A robot carriage has a steel deck 760 mm wide and 20 mm thick, held above three cross plates that ride on the guides; two webs, one along each edge, join deck and cross plates and stiffen the deck. The end plates' inner faces are 2,000 mm apart. From the front one, the cross plates' middles are at 80, 1,140 and 1,920 mm, and their tops lie 82 mm below the deck's underside. The arm with its column, 450 kg, stands 410 mm from the same face and adds a tilting moment of 1.2 kN m. The deck should give by no more than 0.1 mm under the weight. At two webs a carriage, that makes 240 a year.

On its own the deck is too soft. The arm stands between two cross plates 1,060 mm apart, and 4.4 kN there bends a 760 × 20 mm plate by about 0.75 mm.

A web of 82 × 10 mm under each edge raises the second moment of area from 0.5 to 5.3 million mm⁴, so the sag falls to about 0.07 mm. Even if the webs took weight and tilting moment alone, the stress would be about 80 MPa, which S235 carries.

The shape is a plain rectangle, 2,000 × 82 × 10 mm, cut by laser and welded to the deck and the cross plates; it fills the length between the end plates. A channel would add an upper flange where the deck already acts as one, and a lower flange that neither sag nor stress calls for.

CAD program (CadQuery, mm):

```python
"""Deck web, centred on the origin: its length lies along x, with the front end plate's inner face at x = 1000, and its height along y."""

import cadquery as cq

BEAM = 180
FOOT_T = 15
BEAM_TOP = FOOT_T + BEAM
PAD_T = 16
PAD_TOP = BEAM_TOP + PAD_T
BLOCK_H = 48
DECK_T = 20
DECK_TOP = 383
DECK_REAR = -1600
DECK_FRONT = 420
SADDLE_T = 22
SADDLE_Z = PAD_TOP + BLOCK_H
WEB_T = 10
APRON_T = 10
WEB_H = DECK_TOP - DECK_T - SADDLE_Z - SADDLE_T

web = cq.Workplane("XY").box(DECK_FRONT - DECK_REAR - 2 * APRON_T, WEB_H, WEB_T)

result = web
```
